- Carries one ball bearing, as a roller, on the side of a 5 mm steel plate. Eight per table, 4,800 a year.
- Datum: the plate's face, on the axis of its 10 mm hole.
- Bearing: bore 15.875 mm, width 12.7 mm, inner ring 24 mm outside. Only that ring may be touched.
- An E-clip for a 5/8 in shaft holds it: 1.27 mm thick, groove diameter 12.3 mm.
- A 3/8-16 socket screw clamps the part to the plate. Its nut is tightened to 18 N·m.
- The roller's track begins 3 mm from the plate, and the bearing must lie wholly on it. Beyond, a wall stands 38 mm from the plate; the screw's head, 9.5 mm high, must clear it.
- Radial load 1,550 N, in a rare overload 2,200 N. Dry, indoors.

At 4,800 a year this is a lathe part: free-cutting 11SMnPb30 bar, with shoulder, journal and groove turned in one chucking, then zinc plated.

The shoulder is 6 mm long, which sets the bearing 3 mm inside the track's edge. Its 22 mm diameter stays within the 24 mm inner ring. The journal is 15.83 mm, a slip fit with room for the plating. The groove starts 0.1 mm beyond the bearing and is 1.45 mm wide. The total length of 22.5 mm carries the screw past the clip and leaves 6 mm between its head and the wall.

The 9.7 mm bore leaves only 1.3 mm of wall under the groove. Tightening gives about 9,450 N, on 45 mm² there: 210 MPa, which the bar bears.

The same clamping keeps the shoulder flat on the plate up to about 30 N·m. The overload makes 2,200 N × 12.35 mm = 27 N·m.

The model, in CadQuery:

```python
"""Spacer."""

import cadquery as cq

IN = 25.4
BEARING_W = IN / 2
SHOULDER_D, SHOULDER_L, JOURNAL_D, SPACER_L, SPACER_BORE = 22, 6, 15.83, 22.5, 9.7
GROOVE_D = 12.3
GROOVE_W = 1.45
GROOVE_Z = SHOULDER_L + BEARING_W + 0.1
CHAMFER = 0.4

groove = (
    cq.Workplane("XY", origin=(0, 0, GROOVE_Z))
    .circle(SHOULDER_D / 2)
    .circle(GROOVE_D / 2)
    .extrude(GROOVE_W)
)

result = (
    cq.Workplane("XY")
    .circle(SHOULDER_D / 2)
    .extrude(SHOULDER_L)
    .faces(">Z")
    .workplane()
    .circle(JOURNAL_D / 2)
    .extrude(SPACER_L - SHOULDER_L)
    .faces("<Z or >Z")
    .edges()
    .chamfer(CHAMFER)
    .cut(groove)
    .faces(">Z")
    .workplane()
    .hole(SPACER_BORE)
)
```
